The welded steel guard of a machine has a wide, low window at the back, and its 5 mm acrylic pane must lie flush with the frame. This part backs the pane along one long edge; the same part serves top and bottom, so we need 24 a year.

The window is 1040 x 235 mm between 30 mm square tubes. Upright strips, 20 mm wide, already stand at both ends, which leaves 1000 mm between them. The pane's rear face is 5 mm behind the frame's outer face. In the middle of the length, 10 mm from the window's edge, the pane has a Ø7 hole for an M5 screw, which reaches 11 mm behind the pane and must come out again for service.

Someone may lean on the pane with 100 N. The guard is powder coated after welding.

The part becomes one more member of a welded tube frame, so I saw it from S235 square tube, 20 × 20 × 2 mm, 1000 long. It is welded in 5 mm behind the frame's face and coated with the guard.

At 20 mm its centreline meets the pane's hole, 10 mm from the window's edge. A 2 mm wall is thin for an M5 thread, so the middle of the outer face has a Ø7 hole with a small countersink for a flush rivet nut, set after coating. The tube leaves 18 mm of depth behind its face for the 11 mm of screw.

Even if it carried the 100 N alone, supported only at its ends, the moment would be 25 N·m. At the hole that gives about 46 MPa. The weld to the frame tube beside it lowers this further.

The part in CadQuery (millimetres):

```python
"""Rear low bar."""

import cadquery as cq

RIVET_NUTS = {4: (6, 9, 2), 5: (7, 10, 2), 6: (9, 13, 3)}  # flush rivet nuts: hole, length as set, wall
RIVET_HEAD = 0.4
WIDTH = 1100
TUBE = 30
TUBE_WALL = 2
GLAZING = 20
CLEAR_W = WIDTH - 2 * TUBE
REAR_LOW_H = 235
REAR_LOW = (CLEAR_W, REAR_LOW_H, (10, 225), (0,))


def square_tube(size, wall, length, outer, m=5):
    """A tube along X with holes for rivet nuts in its outer (+Z) wall."""
    half = size / 2
    bore = size - 2 * wall
    d, _, depth = RIVET_NUTS[m]
    inside = cq.Workplane("XY").box(length, bore, bore).edges("|X").fillet(0.5 * wall)
    return (
        cq.Workplane("XY")
        .box(length, size, size)
        .edges("|X")
        .fillet(1.5 * wall)
        .cut(inside)
        .copyWorkplane(cq.Workplane("XY", origin=(0, 0, half)))
        .pushPoints([(x, 0) for x in outer])
        .cskHole(d, d + 2 * RIVET_HEAD, 90, depth=depth)
    )


window = REAR_LOW

width, _, _, screws = window

result = square_tube(GLAZING, TUBE_WALL, width - 2 * GLAZING, outer=screws)
```
